Each end of a fan's yoke has an open eye with a friction joint inside. This part hides the joint and closes the eye for good. Datum: the floor of the round recess in the yoke's arm; heights are outward.

- Recess: 20.3 mm across, 3.6 mm deep to the rim of the arm. Its floor is 2.2 mm thick and may be pierced outside a radius of 7.9 mm.
- Behind the floor the fan's head turns. It leaves a ring-shaped space free, from 7 to 10.3 mm radius and 2.8 mm deep.
- Inside the recess turns a flange of 16 mm diameter, up to 3.5 mm high, with a screw head up to 3.8 mm. Nothing may rub on them.
- It may stand up to 4 mm above the arm's rim.
- It is fitted last, by a push from outside, with no tool, and must not come off in a child's fingers.
- Two per fan, 400,000 a year.

Nothing can be reached from behind once the head is in, so the cap has to lock by itself. I mould it in ABS as a shallow cup, 20 mm across and 6 mm high, with two fingers that pass through windows in the floor. Their 0.45 mm barbs catch behind it, with 0.2 mm of play, and end 1.6 mm inside the ring-shaped space. The head can therefore turn past them.

The fingers reach up to the cup's roof, but above 3.2 mm they are one with the skirt, which leaves them 5.6 mm to bend, down to the barb. At 0.9 mm thick, the strain is 1.5 × 0.9 × 0.45 / 5.6² = 1.9 %. ABS takes that once, but with little to spare, as it starts to whiten at about 2 %. Notches in the skirt free them at the sides. These end 3.2 mm up, below the mouth of the recess, so they don't show.

The roof's underside is at 4.9 mm, 1.1 mm clear of the screw head. Walls are 1.1 mm, and a 0.8 mm bevel softens the edge that hands touch.

CAD program (CadQuery, mm):

```python
"""Pivot cap."""

import cadquery as cq

DRAFT = 0.6
ARM_IN = 75.2
PIVOT_CAP_D, PIVOT_CAP_X = 20, 83.4
CAP_WALL, FINGER_W, FINGER_T, FINGER_BARB = 1.1, 4, 0.9, 0.45
PIVOT_FINGER_R = 9.35
EYE_T = 2.2


def section(*points):
    """A closed outline, of (radius, z) where it is revolved."""
    return cq.Workplane("XZ").polyline(points).close()


def rib(length, base, top, width):
    """A drafted rib along X, which rises or hangs from base to top."""
    plane = cq.Plane(origin=(0, 0, base), xDir=(1, 0, 0), normal=(0, 0, top - base))
    return cq.Workplane(plane).rect(length, width).extrude(abs(top - base), taper=DRAFT)


def cap_notch(d, height):
    """Frees the fingers from the cap's skirt, below the mouth of the recess."""
    return rib(2 * (d + 15), -6, min(height - CAP_WALL, 3.2), FINGER_W + 2.2)


d = PIVOT_CAP_D
height = PIVOT_CAP_X - ARM_IN - EYE_T
edge = 0.8
floor = EYE_T
finger_r = PIVOT_FINGER_R

r, roof, catch, inner = d / 2, height - CAP_WALL, -floor - 0.2, finger_r - FINGER_T

cup = (
    section((0, roof), (r - CAP_WALL - 0.1, roof), (r - CAP_WALL, 0), (r, 0), (r - 0.02 * height, height), (0, height))
    .revolve(360, (0, 0, 0), (0, 1, 0))
    .edges(">Z")
    .chamfer(edge)
    .cut(cap_notch(d, height))
)

fingers = (
    section((inner - 0.09, roof), (finger_r, roof), (finger_r, catch), (finger_r + FINGER_BARB, catch), (finger_r + FINGER_BARB, catch - 0.3),
            (finger_r - 0.05, catch - 1.4), (inner, catch - 1.4))
    .revolve(360, (0, 0, 0), (0, 1, 0))
    .intersect(rib(2 * d, roof, catch - 2, FINGER_W))
)

result = cup.union(fingers)
```
